Lower half of an adjustable toggle link in a clamping jaw. The datum is its pivot axis, with z along the link.

- It sits between two arms whose inner faces are 40 apart. A 12 sleeve runs through both arms. The block turns on it in two bought lined bushes, 14 outside and 15 long, one from each side.
- An M8 stem comes down from above and sets the link's length. Its tip stands at z 16 and may be turned out by 3. The underside of its hexagon is at z 37.
- A 4.8 plug of hard rubber, pressed by an M6 × 6 set screw from the front at z 25, has to keep the setting.
- The clamping bar's upper rear edge is 17 in front of the axis and 15 below it.

The link pushes with 3.5 kN at each clamping, twice a minute, outdoors. Eight go into a brake: 3,200 a year.

At 3,200 a year the outline is worth a die. The block is sawn from a solid 6061-T6 profile, so only the holes are left to machine.

- Outline: R12 round the pivot with straight sides up to z 32. This leaves 5 of metal round the 14 bush seat, 10 of air to the clamping bar, and room under the stem's hexagon.
- Width: 39.4, which gives 0.3 a side between the arms.
- Stem thread: M8 from z 32 to 12. With the stem turned out by 3, about 13 stays engaged; 3,460 / (π × 8 × 13) is 11 MPa of shear.
- The tapping drill runs on into the pivot bore. It breaks through in the 9.4 gap between the two bushes, so it touches neither.
- An M6 hole from the front at z 25 meets the stem's thread for plug and set screw.

The model, in CadQuery:

```python
"""Link block."""

import cadquery as cq

tap_drill = {6: 5, 8: 6.8, 10: 8.5}
bush_wall = 1
arm_gap, side_play = 40, 0.3
link_bore, link_block_r, link_block_top, thread_floor = 12, 12, 32, 12
link_seat = link_bore + 2 * bush_wall
stem_thread = 8
link_plug_z = 25

r = link_block_r
block = (
    cq.Workplane("YZ")
    .circle(link_seat / 2)
    .moveTo(-r, 0)
    .threePointArc((0, -r), (r, 0))
    .lineTo(r, link_block_top)
    .lineTo(-r, link_block_top)
    .close()
    .extrude(arm_gap / 2 - side_play, both=True)
    .edges("|X and >Z")
    .fillet(2)
)

top = cq.Workplane("XY", origin=(0, 0, link_block_top))
block = block.cut(top.circle(stem_thread / 2).extrude(thread_floor - link_block_top))  # M8
block = block.cut(top.circle(tap_drill[stem_thread] / 2).extrude(-link_block_top))

front = cq.Workplane("XZ", origin=(0, -r, link_plug_z))
block = block.cut(front.circle(6 / 2).extrude(-r))  # M6

result = block
```
